Wheel bearings on our small bike need an adjustable inner race, one at each end of both axles. That makes 120,000 a year.

Distances are along the axle from the wheel's middle. The axle is fixed and threaded M8 x 1.25. Seven caged 3/16 inch balls run on a 15 mm pitch circle with their centres at 25 mm, in a cup that opens outward. A dust cap with a 14.6 mm hole closes the cup; its outer face is at 30.5 mm. At 35.5 mm a spacer, 12 mm across, bears on your part, and a nut beyond it locks everything.

Whoever assembles the wheel sets the bearing play by turning the race, then holds it still with a thin 12 mm spanner while locking the nut. Load is up to 250 N across the axle when a kerb is hit. Water splashes the hub.

Setting the play means moving the track along the axle, so the race is itself a nut: M8 x 1.25 inside, ball track at the inner end, spanner flats at the outer end.

It is cold headed from 16MnCr5. The track end is case hardened 0.3 mm deep and ground, because balls would pit soft steel; the hexagon end stays soft. The finish is blackened.

The track has a 2.8 mm radius against the ball's 2.4 mm and wraps 70° round it. Balls touch it at 45°, so screwing the cone in takes up side play and end play together.

Behind the track the body is 14 mm across and passes through the dust cap's 14.6 mm hole. That leaves a 0.3 mm slit, which grease can fill against splashes. The hexagon is 12 mm across flats and 4 mm long; it starts 1 mm outside the cap, so a thin spanner reaches it. The end face is at 35.5 mm, square for the spacer.

The model, in CadQuery:

```python
"""Cone."""

import math
import cadquery as cq

BALL_CONTACT = 45  # tracks curve less than their balls, which touch them at this angle
FLANGE_Z = 30
FLANGE_CUP_DEPTH = 9
HUB_BALL_R = 2.4
HUB_TRACK_R = 7.5
HUB_CURVE_R = 2.8
HUB_CUP_FLOOR = 1.5
CONE_D, CONE_AF, CONE_HEX_H, CONE_END, CONE_WRAP = 14, 12, 4, 35.5, 70
AXLE_D = 8
HUB_CUP_Z = FLANGE_Z - FLANGE_CUP_DEPTH
HUB_ROOM = HUB_CURVE_R - (HUB_CURVE_R - HUB_BALL_R) * math.cos(math.radians(BALL_CONTACT))  # from a ball's middle to the walls and floors of its races
HUB_TRACK_Z = HUB_CUP_Z + HUB_CUP_FLOOR + HUB_ROOM


def cone_track():
    """Heights count from the middle of the balls; the track runs CONE_WRAP degrees round them."""
    nose, r, wrap = HUB_TRACK_R - HUB_ROOM, HUB_CURVE_R, math.radians(CONE_WRAP)
    start = HUB_ROOM - HUB_CURVE_R
    return [(nose + r - r * math.cos(a), start + r * math.sin(a)) for a in (0, wrap / 2, wrap)]


end = CONE_END - HUB_TRACK_Z
track_start, track_middle, track_end = cone_track()
rim = track_end[1] + (CONE_D / 2 - track_end[0]) / math.tan(math.radians(CONE_WRAP))

cone = (
    cq.Workplane("XZ")
    .moveTo(AXLE_D / 2, -1)
    .lineTo(track_start[0], -1)
    .lineTo(*track_start)
    .threePointArc(track_middle, track_end)
    .lineTo(CONE_D / 2, rim)
    .lineTo(CONE_D / 2, end)
    .lineTo(AXLE_D / 2, end)
    .close()
    .revolve(360, (0, 0), (0, 1))
)

hex_cutter = (
    cq.Workplane("XY", origin=(0, 0, end))
    .circle(CONE_D)
    .polygon(6, CONE_AF / math.cos(math.radians(30)))
    .extrude(-CONE_HEX_H)
)

result = cone.cut(hex_cutter)
```
